Inside a turning joint, a bundle of wires and four 8 mm hoses runs through a steel tube and twists by ±190°. This part protects the bundle from the steel.

Start from the tube's open rear end. Its bore is 50 mm for 83 mm, then widens to 52 mm for the last 5 mm. The tube is 55 mm outside. The far end can't be reached once the joint is built, so the part must go in and stay in from the rear alone. The bundle needs a way of at least 45 mm and bends over the rear edge as it moves.

Temperatures run from 0 to 45 °C, and some emulsion gets in. Make it for 2,000 joints a year.

Acetal slides well on cable jackets and hardly swells in water. A 2 mm wall leaves a bore of 46 mm.

The body is 50.08 mm outside, a light press fit. Acetal shrinks more than steel, so the 0.08 mm is gone after 0.08 / (50 × 98 × 10⁻⁶) = 16 K of cooling, at about 4 °C. A press fit alone would come loose in winter. So the far end has a bead 0.4 mm high with a tapered lead. It squeezes through the bore and snaps out in the 52 mm recess.

At the rear, a flange of 60 mm, 5 mm thick, stops on the tube's end. Its mouth is rounded with a 5 mm radius, so the bundle never bends over an edge. All of it is round, and it is turned from tube.

The part in CadQuery (millimetres):

```python
"""J4 tube liner. z = 0 is the flange's rear face, and z runs into the tube, whose rear end lies at z = 5."""

import cadquery as cq

BELL_R, LINER_PRESS = 5, 0.08  # linings of the cable tubes
BEAD_H, BEAD_L, BEAD_LEAD = 0.4, 3.6, 2.4  # a lining's bead snaps out behind its tube's bore, and holds it when it is cold

J4_TUBE_BORE, J4_TUBE_LENGTH = 50, 3 + 3 + 82

flange_r = 60 / 2
outer_r = (J4_TUBE_BORE + LINER_PRESS) / 2
bore_r = 46 / 2
length = BELL_R + J4_TUBE_LENGTH - 1
edge = 0.5

# (radius, z) along the outside, over the bead at the far end, and back along the bore
profile = [
    (bore_r, 0),
    (flange_r - edge, 0),
    (flange_r, edge),
    (flange_r, BELL_R - edge),
    (flange_r - edge, BELL_R),
    (outer_r, BELL_R),
    # bead: catch, crest and lead-in
    (outer_r, length - BEAD_L),
    (outer_r + BEAD_H, length - BEAD_L + BEAD_H),
    (outer_r + BEAD_H, length - BEAD_LEAD),
    (outer_r - edge, length),
    (bore_r + edge, length),
    (bore_r, length - edge),
]

result = (
    cq.Workplane("XZ")
    .polyline(profile)
    .close()
    .revolve(360, (0, 0, 0), (0, 1, 0))
    # bell mouth of the bore
    .faces("<Z")
    .edges(cq.selectors.RadiusNthSelector(0))
    .fillet(BELL_R)
)
```
